An upright aluminium channel on a robot's flank houses two lifts. Its open side needs covers that leave only a narrow slot for the moving arms. Two of these parts, one turned end for end, close the lowest stretch.

Datum: the channel's centreline; depths from its inner floor, heights from the robot's floor.
- Channel: 125.6 mm across outside, lips ending 33.8 mm above its floor. The lips are 8.5 mm wide, their outer corners chamfered 1 mm.
- M3 threads in each lip, 58.2 mm from the centreline, at heights of 160, 399.75 and 639.5 mm.
- The stretch runs from an end cap at 135 mm to the next cover at 665.5 mm. The cap stands 1.2 mm proud of the channel on the open side and both flanks, and should be flush.
- Arms 1.9 mm thick run along the centreline. The slot must stay under 4 mm, for children's fingers.
- A brush strip 6 mm wide is fixed behind each slot edge.
- 100 a year, white, knocked by trolleys now and then.

The cap's 1.2 mm step fixes the gauge: 1.2 mm sheet lies flush with it. Sheet that thin would rattle and dent as a flat strip, so the cover is an angle. One leg covers half the open side, the other wraps the channel's flank to 1 mm past its inner floor. The bend stiffens the outer long edge, and the second leg hides most of the channel's flank.

The slot edge takes the trolleys' knocks, and decides the material. It hangs free 52 mm past the lip, and each newton on one point of it bends the sheet at the lip with about 0.51 N mm per mm of length, or 2.1 MPa; 5052-H32 aluminium yields near 190 MPa, so about 90 N would leave a dent. The sheet is therefore stainless steel 301, half hard (760 MPa), which yields at about 360 N, or about half that at the cover's ends. The cover weighs about 0.5 kg, three times as much as in aluminium.

The three screws through the front leg can't hold it to 360 N alone: they sit 4 mm beyond the lip's inner edge, so 360 N on the slot edge opposite one would pull it with up to 4.8 kN, and a class 8.8 M3 screw breaks at about 4 kN. Four more, M3 x 6, therefore go through the second leg into the lip's flank. They hold 9 mm from that edge, where the same push loads one sideways with about 2.1 kN, against the 2.4 kN that shears it. One sits 15 mm inward of each end screw and one 15 mm to either side of the middle screw, near enough to relieve them and clear of their threads. The channel's designer is asked for the threads: four M3 in each lip's flank, 6 mm deep, 29.2 mm above the inner floor, at heights of 175, 384.75, 414.75 and 624.5 mm.

Even then a hard knock bends the cover. The slot edge gives about 5 mm at 360 N, so it springs back from only about 1 J, a 40 kg trolley at 0.2 m/s, and from about half that at its ends. A bent cover must be swapped before the lifts run again, as its slot may be wider than 4 mm. It gets new screws too: those in the front leg may have stretched before the others took up the 0.2 mm of play in their holes.

The front leg ends 1.9 mm from the centreline. Two covers together leave a 3.8 mm slot, which gives the 1.9 mm arm about 0.95 mm a side and keeps fingers out.

Length is 529.5 mm, which leaves 1 mm to the next cover. The seven screw holes lie symmetrically about mid-length, so the same part fits either side when turned end for end.

Half-hard steel may crack on the bend's 1.3 mm inner radius if it is bent along its rolling direction, so the bend runs across it.

Those 3.4 mm holes lie less than 6 mm from the outer face of the bend. Cut before bending, they would pull oval in the die, so they are drilled afterwards. Then the cover is powder coated.

CAD program (CadQuery, mm):

```python
"""Lower mast cover, of half-hard stainless steel 301; the mast is the channel.

x = 299 is the channel's inner floor and y = 0 its centreline; z = 0 is the cover's mid-height, 399.75 mm above the robot's floor.
"""

import cadquery as cq

THIN = 1.21
SEAM = 1
CLEAR = {3: 3.4, 4: 4.5, 5: 5.5, 6: 6.6, 8: 9}
MAST_X = 293
MAST_T = 41
MAST_Z = (115, 1630)
MAST_CAP = 20
MAST_L = 128
SPINE_BACK = 6
SPINE_RIB = 8.5
MAST_SLOT = 3.8
COVER_SEAM_Z = (665, 945)
COVER_SCREW_END = 25
COVER_SCREWS_N = (3, 2, 3)
FLANK_STEP = 15

MAST_FLOOR, MAST_FACE = MAST_X + SPINE_BACK, MAST_X + MAST_T
SPINE_Z = (MAST_Z[0] + MAST_CAP, MAST_Z[1] - MAST_CAP)
SPINE_Y = MAST_L / 2 - THIN
RIB_Y = SPINE_Y - SPINE_RIB / 2 - 0.3
FLANK_X = MAST_FACE - MAST_L / 2 + RIB_Y  # as far from the bend as the front leg's holes
COVER_SPANS = list(zip((SPINE_Z[0], *(z + SEAM / 2 for z in COVER_SEAM_Z)), (*(z - SEAM / 2 for z in COVER_SEAM_Z), SPINE_Z[1])))


def cover_screws(k):
    reach, count = (COVER_SPANS[k][1] - COVER_SPANS[k][0]) / 2 - COVER_SCREW_END, COVER_SCREWS_N[k]
    return [(-RIB_Y, reach * (2 * n / (count - 1) - 1)) for n in range(count)]


def flank_screws(k):
    """Through the second leg: one beside each end screw, and one on either side of the middle."""
    far = cover_screws(k)[-1][1] - FLANK_STEP
    return [(FLANK_X, z) for z in (-far, -FLANK_STEP, FLANK_STEP, far)]


k = 0

face, end = MAST_FACE, -MAST_L / 2
radius = THIN + 0.09

part = (
    cq.Workplane("XY")
    .polyline([
        (MAST_FLOOR - 1, end),
        (face, end),
        (face, -MAST_SLOT / 2),
        (face - THIN, -MAST_SLOT / 2),
        (face - THIN, end + THIN),
        (MAST_FLOOR - 1, end + THIN),
    ])
    .close()
    .extrude((COVER_SPANS[k][1] - COVER_SPANS[k][0]) / 2, both=True)
)
part = part.edges(">X and <Y").fillet(radius + THIN)
part = part.edges(cq.selectors.NearestToPointSelector((face - THIN, end + THIN, 0))).fillet(radius)

part = (
    part.copyWorkplane(cq.Workplane("YZ", origin=(face, 0, 0)))
    .pushPoints(cover_screws(k))
    .hole(CLEAR[3], THIN)
    .copyWorkplane(cq.Workplane("XZ", origin=(0, end, 0)))
    .pushPoints(flank_screws(k))
    .hole(CLEAR[3], THIN)
)

result = part
```
